Operators shift a dispensing valve sideways to suit each job. Its bracket hangs on this part, which is fixed to the front edge of a tool plate. 500 are needed a year.

Datum: the middle of the plate's front edge, which is 10 mm high.
- The edge has M4 threads at x = ±27 mm.
- The bracket's heel bears on a flat front face, 30 mm high and centred on the datum height. It must slide along it without meeting screw heads.
- The bracket grips a thickness in a slot 8.05 mm wide. Its rear lip is 4 mm thick and hooks 7 mm down from the top.
- An M4 screw from above, 4 mm behind the front face, fixes the bracket. Five places are wanted, 18 mm apart.
- Bracket and tool: 49 N, acting 70.5 mm ahead of the plate.

The bracket needs something to hook behind, so the rail must stand clear of the plate. A T-section does this in one piece: a bar 30 mm high and 8 mm thick, with a tongue 10 mm high and 5 mm deep that rests on the plate's edge. The 4 mm lip has 1 mm to spare behind the bar.

It is a 95.3 mm length of 6063-T6 extrusion. The bar's thickness is milled, because an extruded face would not hold the 0.05 mm play in the bracket's slot.

Two M4 cap screws sit in counterbores 4.5 mm deep, so their 4 mm heads lie below the sliding face. The load tips the rail about the tongue's lower edge, which its 0.5 mm radius leaves only 4.5 mm from the screws: 49 x 70.5 / 4.5 = 768 N. With the valve in the middle each screw takes half; with it far to one side, one may take nearly all, which an M4 carries.

Five M4 threads on 18 mm pitch enter the top edge.

CAD program (FreeCAD, mm):

```python
"""Tool rail. The origin is the middle of its front face, 13 mm ahead of the datum on the plate's edge; y runs back towards the plate, z up."""

import math
import FreeCAD as App
import Part
from FreeCAD import Vector

PITCH = {3: 0.5, 4: 0.7, 5: 0.8, 6: 1.0}
CLEAR = {3: 3.4, 4: 4.5, 5: 5.5, 6: 6.6}
SUNK = {3: 6, 4: 8, 5: 10, 6: 11}
TOOL_T = 10
TOOL_HOLES = (8, 16, 27)
TOOL_RAIL_L, TOOL_RAIL_H, TOOL_RAIL_T, TONGUE = 95.3, 30, 8, 5
WING_X = 18


def tan(degrees):
    return math.tan(math.radians(degrees))


def both(half):
    """The corners of an outline from those of its right half."""
    return half + [(-p[0], *p[1:]) for p in half[::-1]]


def tapped(place, size, depth):
    """Blind threads, drilled three pitches deeper."""
    down = Vector(0, 0, -1)
    r, core, floor = size / 2, (size - PITCH[size]) / 2, depth + 3 * PITCH[size]
    thread = Part.makeCylinder(r, depth, place, down)
    drill = Part.makeCylinder(core, floor - depth, place + down * depth, down)
    tip = Part.makeCone(core, 0, core * tan(20), place + down * floor, down)
    return thread.multiFuse([drill, tip])


def counterbored(place, size, sunk, depth):
    back = Vector(0, 1, 0)
    head = Part.makeCylinder(SUNK[size] / 2, sunk, place, back)
    shank = Part.makeCylinder(CLEAR[size] / 2, depth - sunk, place + back * sunk, back)
    return head.fuse(shank)


def tool_rail_section():
    back = TOOL_RAIL_T + TONGUE
    corners = both([(TOOL_RAIL_H / 2, 0), (TOOL_RAIL_H / 2, TOOL_RAIL_T), (TOOL_T / 2, TOOL_RAIL_T), (TOOL_T / 2, back)])
    points = [Vector(-TOOL_RAIL_L / 2, y, z) for z, y in corners]
    return Part.Face(Part.makePolygon(points + points[:1]))


part = tool_rail_section().extrude(Vector(TOOL_RAIL_L, 0, 0))

# long edges of the front face and of the tongue's back
rounded = [
    e for e in part.Edges
    if e.BoundBox.XLength > TOOL_RAIL_L - 0.01
    and (e.CenterOfMass.y < 0.01 or e.CenterOfMass.y > TOOL_RAIL_T + TONGUE - 0.01)
]
part = part.makeFillet(0.5, rounded)

for s in (-1, 1):
    part = part.cut(counterbored(Vector(s * TOOL_HOLES[2], 0, 0), 4, 4.5, TOOL_RAIL_T + TONGUE))

for x in (-2 * WING_X, -WING_X, 0, WING_X, 2 * WING_X):  # places for the bracket's wing screw
    part = part.cut(tapped(Vector(x, TOOL_RAIL_T / 2, TOOL_RAIL_H / 2), 4, 9))

result = part
Part.show(result)
```
